Each bed axis of a small printer is driven by a ball screw lying between a lower plate and a moving plate. This part links the ball nut to the moving plate.

Datum: the screw's axis, and the face where the nut's flange bears.
- Nut: body 24 mm diameter, reaching 30 mm behind the flange face; four screws on a 32 mm circle at 45 degrees.
- Moving plate: underside 20 mm above the axis, with two 5.5 mm holes, 17 mm to each side and 10 mm behind the flange face.
- Lower plate: 22 mm below the axis; keep 3 mm clear.
- At the end of travel the nut's rear end must meet a 24 mm rubber ring.
- Thrust: 490 N peak, both ways.
- Two axes, so 200 pieces a year.

Thrust acts 20 mm below the plate joint, so the housing must resist tipping: 490 x 20 = 9.8 N m. About the nearer edge, 10 mm from the bolts, that is 490 N in each of two M5 bolts, which is light for them. A solid block milled from aluminium 6061-T6 does the job.

It is 46 mm wide and reaches from 20 mm above the axis to 17 below, 5 mm clear of the lower plate. The 24.1 mm bore has a 0.5 mm lead-in and lets the nut settle on the screw's line before its screws are tightened.

The length is 28 mm, so the nut's end stands 2 mm proud to meet the rubber ring. Four M4 threads take the flange. The M5 threads pass them with 1.2 mm between, and 3.5 mm remains outside.

CAD program (FreeCAD, mm):

```python
"""Nut housing. Drawn about the screw's axis, y up, from the face that takes the nut's flange."""

import math
import FreeCAD as App
import Part
from FreeCAD import Vector

LEAD_IN = 0.5
UP = Vector(0, 0, 1)
BACK = Vector(0, 1, 0)
BLOCK_H = 16
NUT_L = 40
NUT_FLANGE = 10
NUT_D = 24
NUT_PCD = 32
AXIS_H = 22
COVER_L = 4
BUFFER_T = 5
NUT_START = COVER_L + BUFFER_T  # along the screw, from its fixed shoulder
HOUSING_W, HOUSING_L, HOUSING_SCREW_AT, HOUSING_PITCH = 46, 28, 29, 34
SPACER_H = 26
STAGE_H = BLOCK_H + SPACER_H


def at_z(z, points):
    return [Vector(p[0], p[1], z) for p in points]


def grid(a, b, centre=(0, 0)):
    """The corners of a rectangle; two points if one side is 0."""
    return sorted({(centre[0] + i * a / 2, centre[1] + j * b / 2) for i in (-1, 1) for j in (-1, 1)})


def holes(points, out, d, depth):
    """Holes that start at points on a face that looks toward out. One of a screw's own diameter is tapped."""
    return [Part.makeCylinder(d / 2, depth, p, out * -1) for p in points]


def lead_in(point, out, d, size=LEAD_IN):
    """The chamfer at the mouth of a bore."""
    return Part.makeCone(d / 2 + size, d / 2, size, point, out * -1)


HOUSING_HOLES = grid(HOUSING_PITCH, 0, (0, HOUSING_SCREW_AT))
NUT_HOLES = grid(NUT_PCD / math.sqrt(2), NUT_PCD / math.sqrt(2))

top = STAGE_H - AXIS_H
housing = Part.makeBox(HOUSING_W, top + 17, HOUSING_L, Vector(-HOUSING_W / 2, -17, -HOUSING_L))
housing = housing.makeFillet(2, [e for e in housing.Edges if e.BoundBox.ZLength > HOUSING_L / 2])
housing = housing.cut(Part.makeCylinder(NUT_D / 2 + 0.05, HOUSING_L, Vector(0, 0, -HOUSING_L)))
housing = housing.cut(holes(at_z(0, NUT_HOLES), UP, 4, 14))
housing = housing.cut(lead_in(Vector(0, 0, 0), UP, NUT_D + 0.1))
housing = housing.cut(
    holes([Vector(x, top, z - (NUT_START + NUT_L - NUT_FLANGE)) for x, z in HOUSING_HOLES], BACK, 5, 14)
)

result = housing
Part.show(result)
```
